One of two long members that carry a 40 kg cleaning robot, 300 a year.

- Fits between two end plates 4,084 mm apart. Positions count from its lower end.
- Brackets are fixed from one side only. On the outer side: at 20 and 88, 1,902, 1,987, 3,851 and 4,064 mm. On the inner side: at 144 and 212, 3,917 and 3,985 mm. Each place takes two fasteners, 9.5 and 25.5 mm below the top face.
- On top: cover screws at 52, 412, 727 and 1,042, a lanyard at 322, and a hood bracket at 1,128 mm.
- Cable clips: six on the inner side from 1,352 mm at steps of 450, and two underneath at 1,292 and 1,692 mm.
- It passes through cross plates with room for 20.8 x 40.8 mm.
- Loads: 200 N spread along it when lifted by its ends. In a storm, 890 N sideways acts 47.5 mm below its middle near 1,930 mm; the next cross plate is 77 mm on.
- Sheet covers along its length add stiffness.

A closed tube suits both loads: it bends little for its weight and resists twist. I take a stock 6063 section, 40 x 20 x 1.5 mm, standing upright. It is sawn to 4,084 mm and drilled in a jig, with no milling.

Lifted by its ends, it sees 200 x 4.084 / 8 = 102 N m, which is 58 MPa on 1,745 mm³. The storm load twists it with 890 x 0.0475 = 42 N m, about 20 MPa of shear in the wall, and bends it sideways with up to 890 x 0.077 = 69 N m, about 60 MPa. Strength is ample.

Stiffness isn't: alone it would sag about 73 mm, so it relies on the covers, and the built beam has to be measured.

The inside can't be reached, so each hole goes through one wall only. Blind rivets and push-in clips get 4.2 mm holes, and tapping screws 3.3 mm. Rivet pairs stand one above the other, 16 mm apart, which keeps the brackets from turning.

The model, in CadQuery:

```python
"""Far spine.

x counts from 8 mm before its lower end, so each x is 8 more than the position in the brief. Its outer side faces +y.
"""

import cadquery as cq

LENGTH = 4100
SHEET = 1.5
DECK = 154  # top of the housing
HOUSING_L = 1121
HOOD_X = HOUSING_L + 1
BAND_W = 28
BAND_SCREW_X = HOOD_X + BAND_W / 2
LANYARD_X = 330
SPINE_W = 20
SPINE_H = 40
SPINE_WALL = 1.5
SPINE_TOP = DECK - SHEET
SPINE_Z = SPINE_TOP - SPINE_H / 2
PLATE_T = 8
CLEAT_Z = 135
CLEAT_RIVET = 20
CLEAT_ROWS = (-8, 8)
LONG_RIVETS = (CLEAT_RIVET, 88)
GEAR_PLATES = (124, 4013)  # the faces that the gear cases close on
SUPPORT_PLATES = (2015, 3879)  # the upper one also carries two end sensors, and leaves the upper wheels room to come off
UPPER_END = LENGTH - PLATE_T
CLEAT_FACES = (*SUPPORT_PLATES, UPPER_END)
LONG_FACES = ((GEAR_PLATES[0] + PLATE_T, 1, -1), (GEAR_PLATES[1], -1, -1), (PLATE_T, 1, 1))  # x, way, and the spines' inner (-1) or outer (1) side
DECK_SCREW_XS = (60, 420, 735, 1050)
CABLE_CLIP_XS, UNDER_CLIP_XS = range(1360, 3700, 450), (1300, 1700)  # on the far spine's inner side, and under it
RIVET_HOLE = 4.2
TAPPING_PILOT = 3.3  # for ST 4.2
BOLT_PLATE = 1930


def wall_rivets(side):
    """Points of the cleat rivets in the inner (-1) or outer (1) wall."""
    xs = [x + way * along for x, way, wall in LONG_FACES if wall == side for along in LONG_RIVETS]
    if side > 0:
        xs += [x - CLEAT_RIVET for x in (*CLEAT_FACES, BOLT_PLATE)]
    return [(x, CLEAT_Z - SPINE_Z + z) for x in xs for z in CLEAT_ROWS]


def drills(plane, origin, points, d):
    """Cutters through one wall of the tube."""
    return cq.Workplane(plane, origin=origin).pushPoints(points).circle(d / 2).extrude(SPINE_WALL)


tube = (
    cq.Workplane("YZ", origin=(PLATE_T, 0, 0))
    .rect(SPINE_W, SPINE_H)
    .rect(SPINE_W - 2 * SPINE_WALL, SPINE_H - 2 * SPINE_WALL)
    .extrude(UPPER_END - PLATE_T)
)

# top wall
top = (0, 0, SPINE_H / 2 - SPINE_WALL)
tube = tube.cut(drills("XY", top, [(x, 0) for x in (*DECK_SCREW_XS, LANYARD_X)], TAPPING_PILOT))
tube = tube.cut(drills("XY", top, [(BAND_SCREW_X, 0)], RIVET_HOLE))

# outer wall
tube = tube.cut(drills("XZ", (0, SPINE_W / 2, 0), wall_rivets(1), RIVET_HOLE))

# inner wall
cable_clips = [(x, CLEAT_Z - SPINE_Z) for x in CABLE_CLIP_XS]
tube = tube.cut(drills("XZ", (0, SPINE_WALL - SPINE_W / 2, 0), wall_rivets(-1) + cable_clips, RIVET_HOLE))

# bottom wall
tube = tube.cut(drills("XY", (0, 0, -SPINE_H / 2), [(x, 0) for x in UNDER_CLIP_XS], RIVET_HOLE))

result = tube
```
